On the front end of each of a motor core's twelve teeth, something must keep a coil of 44 turns of 0.56 mm wire in shape and 325 V away from the steel. With x running out along the tooth from the shaft's axis and z from the core's end face, the tooth is 4.4 mm wide between its shoe at x 17.9 and the yoke at x 24.6, the bore is 34 mm, and over the last 2.45 mm of the core the slots are 0.8 mm wider on each side of the tooth; there the tooth has no shoe, and the yoke starts at x 25.4. Slot film starts 0.3 mm inside the core, the coil's end builds up to 4.4 mm high at the yoke, and an earthed metal ring of 52.6 mm bore is centred on the twelve parts; the place reaches 125 °C, and 1.2 million are used yearly.

Glass-filled, flame-retardant PBT insulates at 125 °C and flows into thin walls, and 1.2 million a year justify an injection mould.

A bed 4.8 mm wide and 0.9 mm high carries the wire over the tooth, with 0.8 mm radii so that the wire doesn't bend over a sharp edge. The inner wall is 3 mm high; the outer one is 4.4 mm, as high as the coil at the yoke. The pocket under the bed, 1.4 mm across and 0.25 mm deep, is for dimples that stand out of the core's rear end. The front end has hollows there, so this part doesn't need it, but the model still has it.

Skirts 0.8 mm thick at the root fill the widened slots, so they take no room from the winding. They reach 2.35 mm in and overlap the film by 2 mm, which closes the path from wire to steel.

The outer wall follows a 26.2 mm radius and centres the metal ring with about 0.15 mm of play. Its middle is flat at x 25.8: the gate sits there, and its scar stays clear of the ring.

Both walls and the skirts have 0.55° of draft, from the core's end face toward their tips. Without it, the 3 mm inner wall and the 2.35 mm skirts would drag in the mould. It thins their tips by 0.02 to 0.03 mm a side. The bed runs 0.2 mm into each wall, so that the walls' slope opens no slit at its ends.

The model, in CadQuery:

```python
"""Insulator."""

import math
import cadquery as cq

TEETH = 12
SHEET = 0.35
END_SHEETS = 7
BORE = 34
TOOTH_W = 4.4
SHOE_BACK = 17.9
YOKE_IN = 24.6
SLOT_R = 0.4
DIMPLE_AT, DIMPLE_D, DIMPLE_H = 22, 1.2, 0.2
LINER_T = 0.2
SKIRT_T, SKIRT_H, WALL_GAP, INSULATOR_GAP = 0.8, END_SHEETS * SHEET - 0.1, 0.6, 0.1  # each liner laps the skirts by 2
BED_H, BED_R, INNER_WALL_H, OUTER_WALL_H, OUTER_WALL_R = 0.9, 0.8, 3, 4.4, 26.2
GATE_FLAT = 25.8  # on the back of the front insulators: it keeps the gate's scar off the heat ring
COIL_IN, COIL_OUT, COIL_CORE = SHOE_BACK + LINER_T, YOKE_IN - LINER_T, TOOTH_W / 2 + LINER_T
RESIN_DRAFT = 0.55
BORE_TIP_R = BORE / 2 + INNER_WALL_H * math.tan(math.radians(RESIN_DRAFT))  # the faces toward the bore have draft too


def slot_edge(u, gap):
    """How far from a tooth's middle something reaches, at u from the axis, that keeps gap from the slot's middle."""
    half = math.pi / TEETH
    return u * math.tan(half) - gap / math.cos(half)


def inner_wall_outline():
    """The shoe's shape, a little wider, before the bore is cut."""
    mouth = BORE / 2 - 2
    y_mouth, y_coil = slot_edge(mouth, WALL_GAP), slot_edge(COIL_IN, WALL_GAP)
    return (
        cq.Workplane("XY")
        .polyline([(mouth, -y_mouth), (COIL_IN, -y_coil), (COIL_IN, y_coil), (mouth, y_mouth)])
        .close()
    )


def outer_wall_outline(back):
    """Between the slots' middles, round at the back with a flat across it."""
    side = math.pi / TEETH - math.asin(INSULATOR_GAP / OUTER_WALL_R)
    flat = math.acos(back / OUTER_WALL_R)

    def on_rim(angle):
        return (OUTER_WALL_R * math.cos(angle), OUTER_WALL_R * math.sin(angle))

    y_coil = slot_edge(COIL_OUT, INSULATOR_GAP)
    return (
        cq.Workplane("XY")
        .moveTo(COIL_OUT, -y_coil)
        .lineTo(*on_rim(-side))
        .threePointArc(on_rim(-(side + flat) / 2), on_rim(-flat))
        .lineTo(*on_rim(flat))
        .threePointArc(on_rim((side + flat) / 2), on_rim(side))
        .lineTo(COIL_OUT, y_coil)
        .close()
    )


def skirt_outline():
    """What an end lamination lacks on one side of its tooth, before the bore is cut."""
    mouth = BORE / 2 - 2
    flank = TOOTH_W / 2
    inside, outside = flank - SKIRT_T, YOKE_IN + SKIRT_T
    return (
        cq.Workplane("XY")
        .moveTo(mouth, inside)
        .lineTo(outside - SLOT_R, inside)
        .tangentArcPoint((outside, inside + SLOT_R), relative=False)
        .lineTo(outside, slot_edge(outside, INSULATOR_GAP))
        .lineTo(YOKE_IN, slot_edge(YOKE_IN, INSULATOR_GAP))
        .lineTo(YOKE_IN, flank + SLOT_R)
        .tangentArcPoint((YOKE_IN - SLOT_R, flank), relative=False)
        .lineTo(SHOE_BACK + SLOT_R, flank)
        .tangentArcPoint((SHOE_BACK, flank + SLOT_R), relative=False)
        .lineTo(SHOE_BACK, slot_edge(SHOE_BACK, WALL_GAP))
        .lineTo(mouth, slot_edge(mouth, WALL_GAP))
        .close()
    )


back = GATE_FLAT
bore = cq.Workplane(obj=cq.Solid.makeCone(BORE / 2, BORE_TIP_R, INNER_WALL_H))

# drawn upward, and turned over below
skirts = (
    skirt_outline()
    .extrude(SKIRT_H, taper=RESIN_DRAFT)
    .cut(bore)
    .mirror("XZ", union=True)
)

# it runs into both walls, which lean away from it
bed = (
    cq.Workplane("YZ", origin=(SHOE_BACK, 0, 0))
    .center(0, BED_H / 2)
    .rect(2 * COIL_CORE, BED_H)
    .extrude(YOKE_IN - SHOE_BACK)
    .edges("|X and >Z")
    .fillet(BED_R)
)

dimple = cq.Workplane("XY").center(DIMPLE_AT, 0).circle(DIMPLE_D / 2 + 0.1).extrude(DIMPLE_H + 0.05)

insulator = (
    bed
    .union(inner_wall_outline().extrude(INNER_WALL_H, taper=RESIN_DRAFT))
    .cut(bore)
    .union(outer_wall_outline(back).extrude(OUTER_WALL_H, taper=RESIN_DRAFT))
    .union(skirts.rotate((0, 0, 0), (1, 0, 0), 180))
    .cut(dimple)
)

result = insulator
```
